Two parallel rails hold a 0.5 kg payload box off the end of a lunar rover; this is one of them. Datum: the middle of its root end, on the underside. x runs outward along the rail, y toward the other rail, z up.

- Root: lies in a bracket pocket, open above, from x 0 to 12, 11.1 mm wide and 7 mm deep. One M3 screw comes from below at x 6 and enters by 3 mm.
- Payload: M3 screws with nuts at (20, 9) and (69, 9). The box sits at z 8 and touches nothing else.
- Someone may lean on the outer end, 83 mm from the root, with 100 N downward.
- Vacuum and dust, with wide temperature swings.
- Two are needed each year.

A hand on the tip decides the section, since the payload itself weighs only 5 N. I mill the rail from a 6061-T6 block, from both sides, as a bar 83 × 11 × 7 mm that fills its pocket.

The weakest section is at the first centreline hole, 15 mm from the root. There 100 N × 68 mm acts on 7.6 × 7² / 6 = 62 mm³, which gives 110 MPa, against a yield of about 240 MPa. The root screw sits 6 mm behind the pocket's edge, so it pulls with 100 × 71 / 6 = 1.2 kN.

Two round-ended lugs reach the payload's screws, with 2.1 mm fillets where they join the bar. Each has a 7 mm boss, 1 mm high, so the box bears only there. A second 3.4 mm hole lies on the centreline at 77 mm.

The model, in build123d:

```python
"""Near rail. It runs along -x from its root, so x here is the brief's x with its sign turned; the origin, y and z are the brief's."""

from build123d import *

PITCH = {1.6: 0.35, 2: 0.4, 2.5: 0.45, 3: 0.5, 4: 0.7}
CLEAR = {1.6: 1.8, 2: 2.4, 2.5: 2.9, 3: 3.4, 4: 4.5}
RAIL_W = 11
RAIL_H = 7
RAIL_L = 83
RAIL_HOLES, RAIL_LUGS, LUG_D, LUG_OUT = (15, 77), (20, 69), 10, 9   # from the root
LUG_R, LUG_BOSS_D, LUG_BOSS_H = 2.2, 7, 1         # the corners of a square lug, and the boss on each lug
RAIL_SCREW = 6
RAIL_THREAD = 4.2
DOWN = (Align.CENTER, Align.CENTER, Align.MAX)


def drilled(d, depth):
    Cylinder(d / 2, depth, align=DOWN, mode=Mode.SUBTRACT)


def tapped(d, depth):
    """A blind thread, with its core hole 1.5 pitches deeper."""
    drilled(d, depth)
    drilled(d - PITCH[d], depth + 1.5 * PITCH[d])


def facing(z_dir, *points):
    """Places for holes or screws whose mouths look along z_dir."""
    return [Plane(point, z_dir=z_dir).location for point in points]


hand = 1

with BuildPart() as bar:
    with BuildSketch() as plan:
        RectangleRounded(RAIL_L, RAIL_W, 2.4, align=(Align.MAX, Align.CENTER))
        with Locations(*[(-x, hand * LUG_OUT / 2) for x in RAIL_LUGS]):
            if hand > 0:
                SlotCenterToCenter(LUG_OUT, LUG_D, rotation=90)
            else:
                RectangleRounded(LUG_D, LUG_OUT + LUG_D, LUG_R)
        fillet([v for v in plan.vertices() if abs(v.Y - hand * RAIL_W / 2) < 1e-3 and 3 < -v.X < RAIL_L - 3], 2.1)
    extrude(amount=RAIL_H)
    with Locations(*[(-x, hand * LUG_OUT, RAIL_H + LUG_BOSS_H) for x in RAIL_LUGS]):
        Cylinder(LUG_BOSS_D / 2, LUG_BOSS_H, align=DOWN)
        drilled(CLEAR[3], RAIL_H + LUG_BOSS_H)
    with Locations(*[(-x, 0, RAIL_H) for x in RAIL_HOLES]):
        drilled(CLEAR[3], RAIL_H)
    with Locations(*facing((0, 0, -1), (-RAIL_SCREW, 0, 0))):
        tapped(3, RAIL_THREAD)

result = bar.part
```
